- The turning half of a hose swivel: water enters from an elbow on top and passes down into a fixed, hollow spindle.
- Heights are from the spindle's seat.
- Two 6003 bearings, 35 mm outside, are pressed on the spindle at 13 to 23 mm and 35 to 45 mm. The body must go on over them afterwards, by hand.
- A circlip on the spindle, at 45 to 46 mm, holds the bearings down. It is 24 mm across its lugs, and the body must clear it.
- The spindle's nose is 14.8 mm across, from 47.5 to 56.5 mm, and carries a 12 x 2 O-ring in a 12 mm groove.
- A spanner needs the space below 10 mm.
- The elbow has a G3/8 female thread 12 mm deep.
- Water pressure is up to 10 bar and tries to lift the body off.
- The elbow's arm brings 25 N m of bending, which turns with the body.
- Outdoors and always wet. 300 a year.

Brass C360 resists water, turns cleanly and gives the O-ring a smooth bore. Every surface is round, so the lathe makes the whole piece.

The load turns with the body and always presses on the same spot of each outer ring, so those rings do not need a press fit. The 35 mm bore slides over them, and no assembly force passes through the balls. A shoulder rests on the upper bearing and a circlip sits under the lower one. The circlip holds down the water's lift: 1 MPa on a 15 mm bore is 177 N.

Above the bearings the bore narrows to 15 mm for the nose, which squeezes the O-ring by 25 %, then to 8 mm for the water.

Outside, the body is 52 mm across, which leaves 8.5 mm of wall round the bearings. It tapers at the top to a 36 mm face, where the elbow seats round a G3/8 male spigot 11 mm long: 2.5 mm of relief, then 8.5 mm of thread. The thread's relief would see 88 MPa if it took all the bending alone.

The part in build123d (millimetres):

```python
"""Swivel body. z = 0 is its lower end, 10 mm above the spindle's seat. Its 35 H7 bore slides over the bearings, which are tight on the spindle: the load of the elbow's arm turns with their outer rings. Shoulder and circlip hold them."""

from build123d import *

G38 = (16.66, 1.337)
B6003 = (17, 35, 10)
CLIP_35 = (37, 1.5, 5.4)
GROOVE_PLAY = 0.1  # a circlip's groove is this much wider than the ring
LEAD = 0.5
THREAD_L, RELIEF = 11, 2.5  # G3/8 spigots of spindle and swivel body
SHOULDER_Z = 13
SPACER_L = 12
NOSE_D = 15
NOSE_L = 9
WATER_D = 8
SWIVEL_D, SWIVEL_H, SWIVEL_GAP = 52, 53, 10  # a spanner fits under it
BEARINGS_TOP = SHOULDER_Z + 2 * B6003[2] + SPACER_L  # above the spindle's seat
NOSE_Z = BEARINGS_TOP + 2.5
SWIVEL_ROOF = NOSE_Z + NOSE_L - SWIVEL_GAP + LEAD


def section(*corners):
    """Half the section of a turned piece, through corners (diameter, z) or (diameter, z, chamfer)."""
    at, points = [Vector(c[0] / 2, 0, c[1]) for c in corners], []
    for k, corner in enumerate(corners):
        near = (at[k - 1], at[(k + 1) % len(at)])
        points += [at[k] + (q - at[k]).normalized() * corner[2] for q in near] if corner[2:] else [at[k]]
    return Face(Wire.make_polygon(points))


def clip_groove(clip, shaft, z, way=1):
    """Corners of a circlip's groove that begins at z and runs that way, in rising z."""
    low, high = sorted((z, z + way * (clip[1] + GROOVE_PLAY)))
    return [(shaft, low), (clip[0], low), (clip[0], high), (shaft, high)]


def root(thread):
    """Diameter of the relief behind a male pipe thread."""
    return round(thread[0] - 1.5 * thread[1], 1)


seat, top, bore = SHOULDER_Z - SWIVEL_GAP, SWIVEL_H + THREAD_L, B6003[1]
shoulder, room = BEARINGS_TOP - SWIVEL_GAP, NOSE_Z - SWIVEL_GAP + LEAD
with BuildPart() as body:
    revolve(section(
        (bore, 0, LEAD), (SWIVEL_D - 8, 0), (SWIVEL_D, 6), (SWIVEL_D, SWIVEL_H - 6), (SWIVEL_D - 16, SWIVEL_H),
        (root(G38), SWIVEL_H), (root(G38), SWIVEL_H + RELIEF), (G38[0], SWIVEL_H + RELIEF), (G38[0], top, 1),  # G3/8
        (WATER_D, top), (WATER_D, SWIVEL_ROOF), (NOSE_D, SWIVEL_ROOF), (NOSE_D, room, 1), (B6003[1] - 4, room), (B6003[1] - 4, shoulder),  # bores
        (bore, shoulder), *clip_groove(CLIP_35, bore, seat, -1)[::-1]))

result = body.part
```
